The cap of an air regulator clamps the diaphragm and carries the setting mechanism. From a ledge in the body, with a 28.5 mm bore above it and an M30 x 1.5 thread up to 11.2 mm, it must press a 26.3 x 22.5 mm ring level with the ledge; a 12.5 mm high ring nut sits above the body on the same thread. Inside, a 14 mm hexagon nut moves without turning between 21.2 and 37.2 mm; a 7.9 mm screw with a 12 mm flange pushes up at 39.2 mm with 280 N at worst and is clipped at 42.4 mm. Over it a knob slides 3 mm: its skirt is 24.5 mm inside, with a groove at 33.7 mm in either position, a 23.7 mm land between and a 23.4 mm bead below both, which keeps the knob on; pushed in, its twelve 1.35 mm ribs must not turn. 30,000 a year.

So many functions in one piece point to a moulding. I use PA6 with 30% glass, for stiffness under a lasting spring load, and cut the M30 thread afterwards.

A plain 28.3 mm nose lands on the ledge, so the ledge sets the diaphragm's squeeze and not the fitter's hand. At 280 N the engaged thread carries about 1 MPa.

Above the thread stands a hexagonal tower, 18 mm across flats, so a spanner can tighten it. Its inside is a 14.3 mm hexagon that guides the nut over its whole travel. The 3 mm top wall takes the screw's flange, and twelve notches round its edge receive the knob's ribs.

Two fingers, 6 mm wide and 1.4 mm thick, carry barbs for the knob's grooves. Passing the land bends them 0.3 mm at 10 mm length, a strain of 0.6%. Fitting the knob over its bead bends them most, 0.45 mm or 0.9%, still well under the 3% or so at which the dry material breaks. A 1.2 mm hole vents the spring's room.

The model, in FreeCAD:

```python
"""Bonnet. z = 0 is the axis of the regulator's ports, 17.8 mm below the body's ledge."""

import math

import FreeCAD as App
import Part
from FreeCAD import Vector

M30 = (30, 1.5)


def land(d, z0, z1):
    """Corners of a plain diameter."""
    return [(d, z0), (d, z1)]


REG_FRONT = 29
DIAPHRAGM_Z = 16
BONNET_TOP = 57
DIAPHRAGM_T = 1
SQUEEZE = 0.2
SLIP_T = 1
CLAMP_Z = DIAPHRAGM_Z + DIAPHRAGM_T - SQUEEZE
LEDGE_Z = CLAMP_Z + SLIP_T  # the bonnet is tightened on this ledge, which sets the diaphragm's squeeze
ADJUSTING_NUT_AF = 14
KEEPER_Z = 3.2
NOSE_D, NOSE_L, BONNET_BORE, TOWER_AF = 28.3, 4.4, 23.5, 18  # the nose clears the run-out of the body's thread; an 18 mm spanner fits the tower
LOCK_TEETH = 12
LOCK_R = 7.8
LOCK_W = 1.6
LOCK_Z = BONNET_TOP + 0.3
FINGER_W, FINGER_Y, FINGER_R, BARB_R, BARB_Z = 6, 10.1, 11.5, 12.15, 51.5  # two sprung fingers hold the knob in or out, and keep it on
PANEL_NUT_H = 12.5


def polygon(points):
    """A closed wire through points."""
    return Part.makePolygon([*points, points[0]])


def spun(*corners):
    """A solid of revolution about z through corners (diameter, z)."""
    points = [Vector(d / 2, 0, z) for d, z in corners]
    return Part.Face(polygon(points)).revolve(Vector(0, 0, 0), Vector(0, 0, 1), 360)


def plug(corners):
    """The same, closed on its axis."""
    return spun((0, corners[0][1]), *corners, (0, corners[-1][1]))


def over_corners(af):
    """Size over the corners of a hexagon, from its size across flats."""
    return af / math.cos(math.radians(30))


def hexagon(af, z):
    """Corners of a hexagon at height z, the first on x."""
    r = over_corners(af) / 2
    return [Vector(r * math.cos(math.radians(a)), r * math.sin(math.radians(a)), z) for a in range(0, 360, 60)]


def rectangle(x, y, z):
    """Corners of a centred rectangle at height z."""
    return [Vector(-x / 2, -y / 2, z), Vector(x / 2, -y / 2, z), Vector(x / 2, y / 2, z), Vector(-x / 2, y / 2, z)]


def frustum(lower, upper):
    """A solid with flat sides between two polygons."""
    outlines = [lower[::-1], upper]
    for i in range(len(lower)):
        j = (i + 1) % len(lower)
        outlines.append([lower[i], lower[j], upper[j], upper[i]])
    return Part.makeSolid(Part.makeShell([Part.Face(polygon(points)) for points in outlines]))


def narrowing(height, taper):
    """What a width loses over height, with both sides drafted by taper degrees."""
    return 2 * height * math.tan(math.radians(taper))


def around(shape, count):
    """Copies of shape, evenly spaced about z."""
    return [shape.rotated(Vector(0, 0, 0), Vector(0, 0, 1), 360 * i / count) for i in range(count)]


shoulder, top = REG_FRONT + PANEL_NUT_H, BONNET_TOP + KEEPER_Z - 0.2

n = narrowing(BARB_Z + 2 - shoulder, 0.5)
finger = (
    frustum(rectangle(FINGER_W, 4, shoulder), rectangle(FINGER_W - n, 4 - n, BARB_Z + 2))
    .translated(Vector(0, FINGER_Y + 2, 0))
    .common(plug([*land(2 * FINGER_R, shoulder, BARB_Z), *land(2 * BARB_R, BARB_Z, BARB_Z + 0.4), (2 * FINGER_R - 0.2, BARB_Z + 1.7)]))
)
fingers = around(finger, 2)

body = spun(
    (BONNET_BORE, LEDGE_Z), *land(NOSE_D, LEDGE_Z, LEDGE_Z + NOSE_L), *land(M30[0], LEDGE_Z + NOSE_L + 0.9, shoulder - 1.1), (27.8, shoulder),
    (7, shoulder), (7, shoulder - 3), (BONNET_BORE - 0.5, shoulder - 3),
)

tower = frustum(hexagon(TOWER_AF, shoulder), hexagon(TOWER_AF - narrowing(LOCK_Z - shoulder, 0.6), LOCK_Z))

# ribs that guide the knob's skirt
n = narrowing(5.5, 0.6)
rib = frustum(rectangle(2.9, 1.4, shoulder), rectangle(2.9 - n, 1.4 - n, shoulder + 5.5))
ribs = around(rib.translated(Vector(10.7, 0, 0)), 6)

gap = Part.makeBox(2, LOCK_W, top - LOCK_Z, Vector(LOCK_R, -LOCK_W / 2, LOCK_Z))
teeth = Part.makeCylinder(LOCK_R + 1, top - LOCK_Z, Vector(0, 0, LOCK_Z)).cut(around(gap, LOCK_TEETH))

# guide for the nut, wider towards the bottom
guide_l = BONNET_TOP + 1.2 - shoulder
guide_af = ADJUSTING_NUT_AF + 0.3
guide = Part.makeLoft(
    [
        polygon(hexagon(guide_af + narrowing(guide_l, 0.6), shoulder - 3)),
        polygon(hexagon(guide_af, shoulder - 3 + guide_l)),
    ],
    True,
    True,
)

vent_angle = math.radians(30)
vent = Part.makeCylinder(0.6, 3, Vector(10.3 * math.cos(vent_angle), 10.3 * math.sin(vent_angle), shoulder - 3))

result = (
    body.multiFuse([*fingers, tower, *ribs, teeth])
    .cut(guide)
    .cut(plug([*land(12.4, BONNET_TOP - 2, BONNET_TOP), *land(8.1, BONNET_TOP, top)]))
    .cut(vent)
    .removeSplitter()
)
Part.show(result)
```
